This is the right half of a dinosaur's face above the mouth, in a soft material that sheds rain; twelve a year. Datum is the jaw's hinge, on the head's middle plane, where the left half joins.

Inside are a steel skull and motors, which reach up to 77 mm from the middle plane at the jaw, and 94 mm at the plate that bears the eyes. Two hoops of 8 mm bar support the skin: one over the hinge, half width 190, crown about 500 up; one 175 mm behind it, half width 183, crown about 470 up. The snout hangs on a U of 10 mm square bar, 116 mm wide, from 130 to 548 mm along the mouth, whose upper line falls by 22.5° from the hinge toward the lips, and 65 mm above it.

The lower jaw is a separate skin. It turns through 25° and is round about the hinge, with a 125 mm radius. The eye's centre is 310 mm ahead, 280 mm up and 128 mm out; its lid sweeps a 31.5 mm radius, and a small arm and a wire work behind and below it.

The neck's cloth is glued on from 150 to 200 mm behind the hinge.

Soft foam, cured in a two-part mould, can take hoops, eye and mouth in one piece. Every opening is cut straight sideways or opens toward the middle plane, so the half leaves its mould without loose cores.

Over the skull the foam is 28 mm thick and rests on the two hoops. Toward the snout it grows to 40 mm, and the tip is solid. The room inside is, at its widest, 190 mm deep at the hoop over the hinge and 148 mm at its front end. It narrows toward the crown, but at the upper corners of the eyes' plate it is still about 120 mm deep against the plate's 94, so it clears the skull; the program's 74 mm cut lies within it and takes no more away. A groove takes the square bar, which is glued in. Below the room 29 mm of foam remains as a palate.

At the cheek the skin is cut to a 130 mm radius about the hinge, 5 mm outside the jaw's round. The gap therefore stays the same at every angle, and no hole opens when the mouth does.

The eye's opening has a 34 mm radius, 2.5 mm clear of the lid, with a pocket behind it for the arm and wire. Brow, cheek and nostril are moulded in.

The model, in FreeCAD:

```python
"""Right head skin.

x runs toward the tail, y to the animal's right, z up. The origin lies on the ground under the belly; the jaw's hinge, the brief's datum, is at JAW, as (x, z), with y = 0.
"""

import math

import FreeCAD as App
import Part
from FreeCAD import Vector

JAW = (-7540, 6310)
JAW_OPEN = 8
EYE = (-7850, 6590)
BODY = [
    (-7330, 6800, -7330, 6140, 210, 0.50, 28),
    (-7030, 6650, -7210, 6000, 220, 0.50, 22),
    (-6820, 6460, -7090, 5860, 230, 0.50, 22),
    (-6610, 6190, -6960, 5715, 240, 0.50, 22),
    (-6400, 5940, -6760, 5450, 255, 0.50, 22),
    (-6130, 5700, -6490, 5150, 275, 0.50, 22),
    (-5860, 5480, -6180, 4815, 300, 0.49, 22),
    (-5525, 5280, -5810, 4510, 330, 0.48, 22),
    (-5120, 5100, -5370, 4225, 365, 0.48, 24),
    (-4655, 4930, -4870, 3960, 405, 0.48, 25),
    (-4190, 4830, -4335, 3710, 445, 0.48, 27),
    (-3655, 4750, -3735, 3510, 495, 0.48, 30),
    (-2980, 4690, -2980, 3255, 570, 0.49, 45),
    (-2500, 4645, -2500, 3030, 660, 0.49, 38),
    (-2000, 4630, -2000, 2600, 780, 0.47, 36),
    (-1320, 4635, -1320, 2030, 930, 0.46, 32),
    (-660, 4680, -660, 1765, 1045, 0.45, 32),
    (0, 4670, 0, 1630, 1085, 0.45, 32),
    (660, 4575, 660, 1585, 1060, 0.45, 32),
    (1320, 4470, 1320, 1600, 980, 0.47, 32),
    (1990, 4335, 1990, 1750, 865, 0.49, 32),
    (2650, 4175, 2650, 2010, 730, 0.50, 34),
    (3310, 4020, 3310, 2260, 615, 0.50, 38),
    (3870, 3905, 3870, 2405, 540, 0.50, 45),
    (4800, 3755, 4800, 2520, 455, 0.50, 30),
    (5600, 3675, 5600, 2555, 405, 0.50, 35),
    (6500, 3560, 6500, 2555, 355, 0.50, 27),
    (7270, 3450, 7270, 2580, 312, 0.50, 30),
    (7680, 3420, 7700, 2620, 290, 0.50, 27),
    (8300, 3500, 8410, 2775, 255, 0.50, 27),
    (8900, 3620, 9080, 3025, 215, 0.50, 27),
    (9340, 3805, 9590, 3355, 175, 0.50, 27),
    (9650, 4055, 9885, 3755, 135, 0.50, 30),
    (9790, 4320, 10000, 4200, 92, 0.50, 30),
    (9850, 4435, 9992, 4385, 62, 0.50, 30),
    (9905, 4478, 9955, 4464, 22, 0.50, 15),
]
HEAD = [
    BODY[0],
    (-7430, 6825, -7425, 6222, 212, 0.50, 28),
    (-7540, 6835, -7490, 6195, 218, 0.48, 28),
    (-7690, 6805, -7570, 6135, 226, 0.45, 28),
    (-7850, 6770, -7650, 6070, 220, 0.42, 34),
    (-7960, 6665, -7720, 6005, 204, 0.40, 40),
    (-8020, 6540, -7780, 5955, 188, 0.40, 40),
    (-8040, 6395, -7835, 5915, 176, 0.46, 40),
    (-8110, 6295, -7890, 5878, 166, 0.50, 40),
    (-8142, 6225, -7938, 5862, 144, 0.50, 40),
    (-8152, 6165, -7988, 5880, 104, 0.50, 40),
    (-8138, 6110, -8040, 5945, 48, 0.50, 20),
]
MOUTH_SLOPE, MOUTH_GAP = 26.5, 16  # the line between the lips falls by this angle; room for the teeth when shut
UPPER_LIP = [(570, 0), (605, 10), (632, 36), (660, 110)]
JAW_BARREL_R, JAW_BARREL_PLAY, JAW_ROOM_HALF = 125, 5, 74
EYE_HOLE_R = 34
EYE_POCKET = ((24, -24), (46, 10), 146)
RIDGES, RIDGE_HALF = ((0.04, 0.035, 0.07), (0.27, 0.045, 0.08), (0.66, 0.06, 0.075)), 420
HEAD_FOLDS = [
    ([(-7900, 6655), (-7830, 6672), (-7770, 6630)], 36, 30),  # brow
    ([(-7945, 6540), (-7920, 6400)], 48, -20),  # hollow before the eye
    ([(-7670, 6590), (-7630, 6540)], 55, -12),  # temple
    ([(-7830, 6450), (-7700, 6470)], 50, 14),  # cheek
    ([(-8050, 6285), (-8035, 6305)], 26, -24),  # nostril
    ([(-7700, 6230), (-8080, 6040)], 48, -16),  # the lips roll in
]
BOW_BAR = 10
BOW_HALF = 53
BOW_LEG = 360
SNOUT_BOW_AT = (130, 65)


def pairwise(items):
    """Each item with the next one."""
    return zip(items, items[1:])


def between(rows, t):
    """The row at the fractional place t, on a smooth curve through all rows that never overshoots them."""
    k = min(int(t), len(rows) - 2)
    near = [rows[min(max(k + i, 0), len(rows) - 1)] for i in (-1, 0, 1, 2)]
    steps = [math.dist(a[:4], b[:4]) for a, b in pairwise(near)]
    t, out = t - k, []
    for values in zip(*near):
        rates = [(b - a) / h if h else None for (a, b), h in zip(pairwise(values), steps)]
        p, q = (rates[1] if r is None else 2 * r * rates[1] / (r + rates[1]) if r * rates[1] > 0 else 0 for r in (rates[0], rates[2]))
        out.append((1 + 2 * t) * (1 - t) ** 2 * values[1] + t * t * (3 - 2 * t) * values[2] + t * (1 - t) * steps[1] * ((1 - t) * p - t * q))
    return out


def row_at(x):
    """The section of the body whose top lies at x."""
    low, high = 0, len(BODY) - 1
    for _ in range(40):
        middle = (low + high) / 2
        if between(BODY, middle)[0] < x:
            low = middle
        else:
            high = middle
    return between(BODY, low)


def spaced(rows, step):
    """Rows about step apart, from the first to the last."""
    out = []
    for k in range(len(rows) - 1):
        count = max(1, round(math.dist(rows[k][:4], rows[k + 1][:4]) / math.sqrt(2) / step))
        out += [between(rows, k + i / count) for i in range(count)]
    return [*out, rows[-1]]


def oval_radii(high, half):
    """The two arcs of 45 degrees that make a quarter of an oval: the radius at the crown, and the one at the side."""
    spread = (high - half) / (2 * math.sqrt(2) - 2)
    return (high + half) / 2 - spread, (high + half) / 2 + spread


def oval(above, below, half, count):
    """Half an oval as count + 1 points (out, up), from its crown round to its keel."""
    fine, out, up = [(0, above)], 0, above
    drawn = [min(max(half, 0.5 * high), 1.6 * high) for high in (above, below)]  # a slimmer or flatter oval is this one, stretched
    radii = (*oval_radii(above, drawn[0]), *oval_radii(below, drawn[1])[::-1])
    for k in range(120):
        a, b, r = math.radians(1.5 * k), math.radians(1.5 * k + 1.5), radii[k // 30]
        out, up = out + r * (math.sin(b) - math.sin(a)) * half / drawn[k // 60], up + r * (math.cos(b) - math.cos(a))
        fine.append((out, up))
    run = [0]
    for a, b in pairwise(fine):
        run.append(run[-1] + math.dist(a, b) ** 0.7)
    points, k = [fine[0]], 0
    for i in range(1, count):
        while run[k + 1] < run[-1] * i / count:
            k += 1
        f = (run[-1] * i / count - run[k]) / (run[k + 1] - run[k])
        points.append(tuple(u + f * (v - u) for u, v in zip(fine[k], fine[k + 1])))
    return [*points, (0, -below)]


def relief(folds, x, z):
    """How far the folds lift the skin at a place on the side."""
    lift = 0
    for line, width, height in folds:
        away = math.inf
        for (ax, az), (bx, bz) in pairwise(line):
            f = min(max(((x - ax) * (bx - ax) + (z - az) * (bz - az)) / ((bx - ax) ** 2 + (bz - az) ** 2), 0), 1)
            away = min(away, math.hypot(x - ax - f * (bx - ax), z - az - f * (bz - az)))
        lift += height * math.exp(-((away / width) ** 2))
    return lift


def depths(row):
    """How far a section reaches above and below its widest line."""
    depth = math.dist(row[:2], row[2:4])
    return depth * (1 - row[5]), depth * row[5]


def on_row(row, up):
    """The (x, z) that lies so far above a section's widest line."""
    share = row[5] + up / sum(depths(row))
    return row[2] + (row[0] - row[2]) * share, row[3] + (row[1] - row[3]) * share


def ring(row, count, inset=0, folds=(), ridges=()):
    """The right half of a section, from the back round to the belly; inset makes it smaller."""
    above, below, half = (size - inset for size in (*depths(row), row[4]))
    points = []
    for k, (out, up) in enumerate(oval(above, below, half, count)):
        x, z = on_row(row, up)
        lift = relief(folds, x, z) + min(half, RIDGE_HALF) * sum(height * math.exp(-(((k / count - place) / width) ** 2)) for place, width, height in ridges)
        points.append((x, out + lift * min(1, 2 * out / half), z))
    return points


def scales_of(rings):
    """The triangles that lie between these half rings."""
    scales = []
    for a, b in pairwise(rings):
        for i in range(len(a) - 1):
            if math.dist(a[i + 1], b[i]) < math.dist(a[i], b[i + 1]):  # the shorter diagonal follows a fold
                scales += [(a[i], a[i + 1], b[i]), (a[i + 1], b[i + 1], b[i])]
            else:
                scales += [(a[i], b[i + 1], b[i]), (a[i], a[i + 1], b[i + 1])]
    return scales


def polygon_face(points):
    """The flat face within these (x, y, z) points."""
    corners = [Vector(*p) for p in points]
    return Part.Face(Part.makePolygon([*corners, corners[0]]))


def scaled_body(rings):
    """The solid through these half rings, shut flat behind and at its ends."""
    back = [r[0] for r in rings] + [r[-1] for r in rings[::-1]]
    return Part.Solid(Part.Shell([polygon_face(outline) for outline in (*scales_of(rings), back, rings[0], rings[-1][::-1])]))


def hollow(rings, past=-2):
    """The room inside a half shell, carried a little past its parting."""
    return scaled_body([[(r[0][0], r[0][1] + past, r[0][2]), *r[1:-1], (r[-1][0], r[-1][1] + past, r[-1][2])] for r in rings])


def in_mouth(jaw, along, up):
    """The (x, z) so far along and above the line of the upper (1) or lower (-1) jaw."""
    fall = math.radians(MOUTH_SLOPE - jaw * JAW_OPEN / 2)
    return JAW[0] - along * math.cos(fall) - up * math.sin(fall), JAW[1] - along * math.sin(fall) + up * math.cos(fall)


def jaw_outline(jaw, radius, lip):
    """All on the chin's side of a lip's line, with the barrel round the hinge."""
    edge = jaw * MOUTH_GAP / 2
    first = math.asin(edge / radius)
    barrel = [(radius * math.cos(a), radius * math.sin(a)) for a in (first + (1.42 * math.pi - first) * k / 24 for k in range(25))]
    return [in_mouth(jaw, *p) for p in (*barrel[::-1], *((along, edge + up) for along, up in lip), (760, edge + lip[-1][1]), (760, -320), (barrel[-1][0], -320))]


def slab(outline, half):
    """What lies within an (x, z) outline from the parting out to y = half."""
    return polygon_face([(x, half, z) for x, z in outline]).extrude(Vector(0, -half - 5, 0))


def bow_groove(jaw, at):
    half, end = BOW_BAR / 2, at[0] + BOW_LEG + BOW_HALF + BOW_BAR / 2
    return slab([in_mouth(jaw, along, at[1] + up) for along, up in ((at[0], -half), (end, -half), (end, half), (at[0], half))], BOW_HALF + BOW_BAR / 2)


def head_rings():
    rows = spaced(HEAD, 28)
    return [ring(row, 30, folds=HEAD_FOLDS, ridges=[(place, width, height * 0.8**k) for place, width, height in RIDGES]) for k, row in enumerate(rows)]


def head_bodies():
    return scaled_body(head_rings()), hollow([ring(row, 16, row[6]) for row in (row_at(HEAD[0][0] + 5), *HEAD[1:7])])


def make_right_head_skin():
    outside, room = head_bodies()
    palate = SNOUT_BOW_AT[1] - 28
    room = room.cut(slab([in_mouth(1, *p) for p in ((0, palate), (700, palate), (700, -400), (0, -400))], 400))
    skull_room = slab([in_mouth(1, *p) for p in ((20, palate + 2), (325, palate + 2), (325, 260), (20, 260))], JAW_ROOM_HALF)
    rim = [(EYE[0] + EYE_HOLE_R * math.sin(a), EYE[1] - EYE_HOLE_R * math.cos(a)) for a in (math.radians(15 * k) for k in range(24))]
    (front, low), (rear, high), deep = EYE_POCKET  # for the lid's arm and link
    pocket = slab([(EYE[0] + x, EYE[1] + z) for x, z in ((front, low), (rear, low), (rear, high), (front, high))], deep)
    cuts = (room, skull_room, bow_groove(1, SNOUT_BOW_AT), slab(jaw_outline(1, JAW_BARREL_R + JAW_BARREL_PLAY, UPPER_LIP), 300), slab(rim, 300), pocket)
    skin = outside
    for cut in cuts:
        skin = skin.cut(cut)
    return skin


result = make_right_head_skin()
Part.show(result)
```
